Two 0.7 mm wires enter the tail of a toy car through a round cap, and this lid hides them and keeps them in their clamp. Measured from the cap's middle and its inner face, the channel for the lid is 8.7 mm wide, with a half-round top end and an open bottom end. Its floor lies 1.9 mm out and its walls end 4.3 mm out. Two holes at ±3.3 mm, 4 mm below the middle, are 1.9 mm deep and 2.0 mm wide, with crush ribs on a 1.4 mm circle. The wires sit in two slots 1.5 mm apart, which open downward 0.75 mm above the middle into a slot 2.8 mm wide. A block 4.2 mm wide starts 2.9 mm above the middle. The lid carries a small sticker and is pushed in by a child; 100,000 are wanted yearly.

It is a small ABS moulding that draws straight, parted through its top plate and gated on a side that the channel hides. At 8.4 mm wide it has 0.15 mm of room on each side, so only the pegs hold it. They are plain, 1.5 mm thick and 1.5 mm long, and bite 0.05 mm into each crush rib.

The upper end is a fork with a 4.8 mm gap. It straddles the 4.2 mm block and leaves the wires a way out. Between the prongs' roots a tongue 2.35 mm wide reaches down into the cap's slot and stands 0.2 mm below the mouth of the wire clamp, less than a wire's thickness, so the wires can't slip out. The top plate is 1.2 mm thick, 1.05 mm under the sticker's seat, and the lid is hollow beneath, which avoids sink marks there.

CAD program (FreeCAD, mm):

```python
"""Wire cover. Forked lid in the cap's channel, pressed in on two plain pegs; the leads come out at its fork."""

import math
import FreeCAD as App
import Part
from FreeCAD import Vector

WALL = 1.2
RIB, RIB_DRAFT = 1, 0.6  # thickness at the free edge
PLAY = 0.15  # beside what only locates
CAP_T = 1.9
CHANNEL_W = 8.7
SLOT_W = 2.8
COVER_WALL, COVER_END, COVER_TOP, FORK_W, FORK_Y = 1.05, -9.3, 4.7, 4.8, 0.6
COVER_PEGS, COVER_PEG_D, COVER_PEG_L = [(-3.3, -4), (3.3, -4)], 1.5, 1.5
UP = Vector(0, 0, 1)


def tan(degrees):
    return math.tan(math.radians(degrees))


def rib(x, y, wide, long, edge=0, deep=13):
    """A rib or wall that is wide x long at its free edge, and thickens toward its root at +z."""
    grow = 2 * deep * tan(RIB_DRAFT)
    outlines = []
    for w, l, z in [(wide, long, edge), (wide + grow, long + grow, edge + deep)]:
        corners = [(-w / 2, -l / 2), (w / 2, -l / 2), (w / 2, l / 2), (-w / 2, l / 2), (-w / 2, -l / 2)]
        outlines.append(Part.makePolygon([Vector(x + dx, y + dy, z) for dx, dy in corners]))
    return Part.makeLoft(outlines, True, True)


def rounded_box(wide, long, high, radius, y, z):
    """A box with round upright edges, centred in x, from y and z up."""
    box = Part.makeBox(wide, long, high, Vector(-wide / 2, y, z))
    return box.makeFillet(radius, [e for e in box.Edges if e.BoundBox.ZLength > high / 2])


def line(x1, y1, x2, y2):
    return Part.makeLine(Vector(x1, y1, CAP_T), Vector(x2, y2, CAP_T))


def arc(x, y, radius, start, end):
    return Part.makeCircle(radius, Vector(x, y, CAP_T), UP, start, end)


width, height = CHANNEL_W - 2 * PLAY, COVER_TOP - CAP_T

# right half of the outline, with round corners at the end, the fork and its tips
r, end_r, fork_r, tip_r = width / 2, 2, 1.6, 0.45
fork_x = FORK_W / 2
tip_x = fork_x + tip_r
tip_y = math.sqrt((r - tip_r) ** 2 - tip_x ** 2)
tip_angle = math.degrees(math.atan2(tip_y, tip_x))
outline = [
    line(0, COVER_END, r - end_r, COVER_END),
    arc(r - end_r, COVER_END + end_r, end_r, 270, 360),
    line(r, COVER_END + end_r, r, 0),
    arc(0, 0, r, 0, tip_angle),
    arc(tip_x, tip_y, tip_r, tip_angle, 180),
    line(fork_x, tip_y, fork_x, FORK_Y + fork_r),
    arc(fork_x - fork_r, FORK_Y + fork_r, fork_r, 270, 360),
    line(fork_x - fork_r, FORK_Y, 0, FORK_Y),
    line(0, FORK_Y, 0, COVER_END),
]
half = Part.Face(Part.Wire(outline)).extrude(UP * height)
cover = half.fuse(half.mirror(Vector(0, 0, 0), Vector(1, 0, 0))).removeSplitter()
cover = cover.makeFillet(0.3, [e for e in cover.Edges if e.CenterOfMass.z > COVER_TOP - 0.01])

# hollow, with a boss left round each peg
hollow = rounded_box(width - 2 * COVER_WALL, FORK_Y + 0.9 - COVER_END - COVER_WALL, height - WALL, 1,
                     COVER_END + COVER_WALL, CAP_T)
for x, y in COVER_PEGS:
    hollow = hollow.cut(Part.makeCylinder(COVER_PEG_D / 2 + 0.15, height - WALL, Vector(x, y, CAP_T)))
cover = cover.cut(hollow)

# seat for a sticker
cover = cover.cut(rounded_box(6.4, 7.4, 0.15, 1, COVER_END + 1.5, COVER_TOP - 0.15))

peg_end = CAP_T - COVER_PEG_L
pegs = [Part.makeCylinder(COVER_PEG_D / 2, COVER_PEG_L, Vector(x, y, peg_end)) for x, y in COVER_PEGS]
cover = cover.multiFuse(pegs).removeSplitter()
cover = cover.makeChamfer(0.2, [e for e in cover.Edges if e.CenterOfMass.z < peg_end + 0.01])

# keeps the leads in their cleat
cleat_rib = rib(0, FORK_Y - 0.05 - RIB / 2, SLOT_W - 3 * PLAY, RIB, CAP_T / 2, COVER_TOP - WALL - CAP_T / 2)
cover = cover.fuse(cleat_rib).removeSplitter()

result = cover
Part.show(result)
```
